A lifting ram stands in front of each inner mast rail of a forklift. Its foot carries it from the rail. Two per truck make 240 a year.

Datum: the ram's axis and the face on which it stands.
- Ram: 66 mm barrel with a 30 mm spigot, 20 mm long, tapped M12 from below. Thrust is up to 25.5 kN downward.
- Rail: its front face is 71 mm behind the axis, and spans 20 to 68 mm inboard. The foot is welded to it.
- Under the foot, a 20 mm upright strut runs from the rail forward past the axis, 26 to 46 mm inboard.
- The next mast stage slides past 83 mm behind the axis, from 12 mm inboard outward.
- A lug on the carriage comes down to this level 42 mm in front of the axis.
- Three 7.5 mm leads run up past the right-hand foot, side by side, 35 to 58 mm outboard of the axis and 46 to 54 mm behind it.

A flat bracket welded to the rail and to the strut below is enough here, so it is laser-cut from 20 mm S355 plate.

The thrust acts 26 mm outboard of the strut's edge. Taken as a cantilever over that edge, 25.5 kN x 26 mm is 0.66 kN m. The plate is 107 mm deep there, which gives 93 MPa at 20 mm thickness.

The front edge lies 36 mm ahead of the axis. This supports the whole 66 mm barrel with 3 mm to spare and stays 6 mm clear of the carriage's lug. Behind, the plate ends 79 mm from the axis, 4 mm short of the stage that slides past. Beside the leads, its outboard edge steps back from 41 to 34 mm, 1 mm short of them.

A 30.5 mm hole centres the spigot. Plate and spigot are equally thick, so a large washer under an M12 screw closes the joint from below. The inboard front corner is cut away at a slant.

The model, in CadQuery:

```python
"""Ram foot. The ram's axis is at x = 378, y = -95, and the ram stands on z = 20; x points outboard, y to the rear."""

import cadquery as cq

RAIL_D = 120
RAIL_W = 48
RAIL_GAP = 8
STAGGER = 12
OUTER_X = 470
INNER_X = OUTER_X - 2 * (RAIL_W + RAIL_GAP)
INNER_Y = RAIL_D / 2 - 2 * STAGGER
INNER_FRONT, INNER_GAP = INNER_Y - RAIL_D / 2, INNER_X - RAIL_W
MAST_T = 20
FREE_RAM = (378, -95)

BRACKET_X = FREE_RAM[0] + 34

x, y = FREE_RAM
front_edge = y - 36

foot = (
    cq.Workplane("XY")
    .polyline([
        (INNER_GAP, INNER_FRONT),
        (INNER_GAP, y + 10),
        (x - 35, front_edge),
        (x + 41, front_edge),
        (x + 41, y + 22),
        (BRACKET_X, y + 29),
        (BRACKET_X, -16),
        (INNER_X + 1, -16),
        (INNER_X + 1, INNER_FRONT),
    ])
    .close()
    .extrude(MAST_T)
)

for u, v, radius in ((x - 35, front_edge, 12), (x + 41, front_edge, 25), (BRACKET_X, -16, 4)):
    foot = foot.edges(cq.selectors.NearestToPointSelector((u, v, MAST_T / 2))).fillet(radius)

foot = foot.faces(">Z").workplane(origin=(x, y, MAST_T)).hole(30.5)

result = foot
```
